Four 2 mm wires enter a robot joint's hollow shaft and twist by ±175°. Something must hold them at the shaft's mouth, so that the twist never reaches their plug.

Datum: the joint's axis and the top of its circuit board.
- Support: three M3 pillars at radius 28 mm, at 90°, 225° and 315°, with seats 8 mm above the board; further pillars screw down on top
- Bought grommet on the axis: for a 12 mm hole, groove 1 mm wide
- Turning encoder ring: Ø24, 6 mm high
- Terminal block at 270°: radius 19.6 to 27, 11.4 wide, 8.5 high, its screws worked from above
- Brake stem: Ø5 at radius 17, 118°
- Two leads at 140°: radius 22 to 33, 10 high
- Screwdriver paths: Ø6.1 at radius 35, every 45° from 22.5°
- Quantity: 1,500 a year

The grommet's groove sets the thickness at 1 mm, and everything lies in one plane. So this is a flat laser-cut blank of 5052 sheet with no bends.

A Ø22 ring surrounds the Ø12 grommet hole and leaves a 5 mm band. Three arms, each 7.2 mm wide, run straight to the pillars and end in Ø3.4 holes with 1.9 mm of metal on each side. A full disc would be simpler, but it would hit the terminal block, the two leads and the brake stem.

The arm at 90° passes the stem with 1.9 mm to spare. The arm tips end at radius 31.6, well away from the screwdriver paths. At 8 mm above the board the plate clears the encoder ring by 2 mm. Fillets of 2 mm join arms and ring, where the wires' twist bends the sheet.

The model, in CadQuery:

```python
"""Wrist cable plate. Its underside is z = 0, which lies 8 mm above the top of the circuit board."""

import math
import cadquery as cq

# Hollow output shaft
quill = 12
quill_bore = 9
# Motor, its shaft and its bearings
can = 62
stator = 50
small_screw = 3

CABLE_PLATE_T = 1
PILLAR_ANGLES = (90, 225, 315)
CLEARANCE = {3: 3.4}

pillar_circle = (can + stator) / 2


def around(circle, angles):
    """Places on a bolt circle."""
    return [
        (circle / 2 * math.cos(math.radians(angle)), circle / 2 * math.sin(math.radians(angle)))
        for angle in angles
    ]


def cable_plate():
    """A ring on three arms; its grommet grips the wires, so that they twist in the shaft and not at their plug."""
    hub, arm = quill + 10, 2.4 * small_screw
    plate = cq.Workplane("XY").circle(hub / 2).extrude(CABLE_PLATE_T)
    for angle in PILLAR_ANGLES:
        plate = plate.union(
            cq.Workplane("XY")
            .center(pillar_circle / 4, 0)
            .slot2D(pillar_circle / 2 + arm, arm)
            .extrude(CABLE_PLATE_T)
            .rotate((0, 0, 0), (0, 0, 1), angle)
        )
    return (
        plate.edges("|Z")
        .filter(lambda e: abs(math.hypot(e.Center().x, e.Center().y) - hub / 2) < 0.01 and abs(e.Center().y) > 0.01)
        .fillet(2)
        .faces(">Z")
        .workplane(origin=(0, 0, 0))
        .hole(quill_bore + 3)
        .pushPoints(around(pillar_circle, PILLAR_ANGLES))
        .hole(CLEARANCE[small_screw])
    )


result = cable_plate()
```
